This is the cabinet half of an outer door hinge. Two hinges, 770 mm apart, carry a 20 kg door.

Datum: the pin's axis at the hinge's mid-height. The pin is 5.8 mm thick. The door's half has two round arms, 11 mm in diameter: one from 9.5 to 19 mm above datum, one from 10.5 to 19 mm below.

The front frame's rear face lies 16 mm behind the axis. Its slot for the hinge is 39 mm high and starts 8.5 mm inward of the axis. The hood's side wall has its inner face 3 mm inward. Behind the frame there is room for 8 mm of depth, 21 mm above and below datum, and 147 mm inward.

One hinge may carry the door's full 200 N. Fully open, the door rests on buffers 59.5 mm from the axis; a 50 N push at the handle, 655 mm out, then pulls each hinge sideways with 50 × 655 / 59.5 / 2 = 275 N. The door's weight adds 200 × 342 / 770 = 89 N at the upper one. It is used indoors. Make 3,000 a year.

The sideways pull at full opening decides the thickness. It acts 17.25 mm from the middle of the leaf, so a strip 38 mm wide and 2.5 mm thick sees up to (275 + 89) × 17.25 / 39.6 mm³ = 159 MPa. S355 yields at about 355 MPa. The leaf is laser-cut, curled and bent, then powder-coated with the frame. Its bore is plugged meanwhile, as a coat of 0.07 mm all round would leave the pin only 0.06 mm of play.

A 6 mm bore turns on the pin. The knuckle is 19 mm high: the door's upper arm rests on it, and the lower arm has 1 mm of play. Behind the knuckle the strip widens to 38 mm, which still passes the 39 mm slot. The step lies 6 mm behind the axis, which leaves its corner 1.2 mm clear of the door's round arms. The pin's play lets the arms shift by 0.2 mm, and the two coats of powder take about 0.14 mm more. A step at 4.8 mm would leave only 0.16 mm, and the arms would rub on it. The 19 mm strip in front of the step sees up to (275 + 89) × 6 / 19.8 mm³ = 110 MPa, less than the leaf behind it.

The strip's outer face lies against the hood's wall. An inside bend radius of 2.5 mm clears the slot's edge by 0.5 mm. From there the leaf runs flat behind the frame to 120 mm from the axis, which spreads the pull over a long row of spot welds.

The part in build123d (millimetres):

```python
"""Frame leaf."""

from build123d import *

THICK = 1.5
CURL = 290
HINGE_Y = -14.5
HINGE_H = 38
KNUCKLE_H = 19
HINGE_T = 2.5
HINGE_BORE = 6
LEAF_FOOT = 120


def folded(middle, t, width, plane=Plane.XZ, inside=1):
    """Sheet bent along a middle line, with an inside radius of so many thicknesses."""
    with BuildPart() as part:
        with BuildSketch(plane):
            with BuildLine():
                FilletPolyline(*middle, radius=(inside + 0.5) * t) if len(middle) > 2 else Line(*middle)
            trace(line_width=t)
        extrude(amount=width / 2, both=True)
    return part.part


def curl(bore, t, tail, width):
    """A hinge's knuckle about z, whose tail leaves on the -x side toward +y."""
    with BuildPart() as part:
        with BuildSketch(Plane.XZ):
            with Locations((-(bore + t) / 2, 0)):
                Rectangle(t, width)
        revolve(axis=Axis.Z, revolution_arc=CURL)
        with Locations((-(bore + t) / 2, tail / 2)):
            Box(t, tail, width)
    return part.part


x, y = -(HINGE_BORE + HINGE_T) / 2, THICK - HINGE_Y + HINGE_T / 2
with BuildPart() as part:
    add(curl(HINGE_BORE, HINGE_T, 7, KNUCKLE_H))
    add(folded([(x, 6), (x, y), (-LEAF_FOOT, y)], HINGE_T, HINGE_H, Plane.XY))  # it widens clear of the door's round arms

result = part.part
```
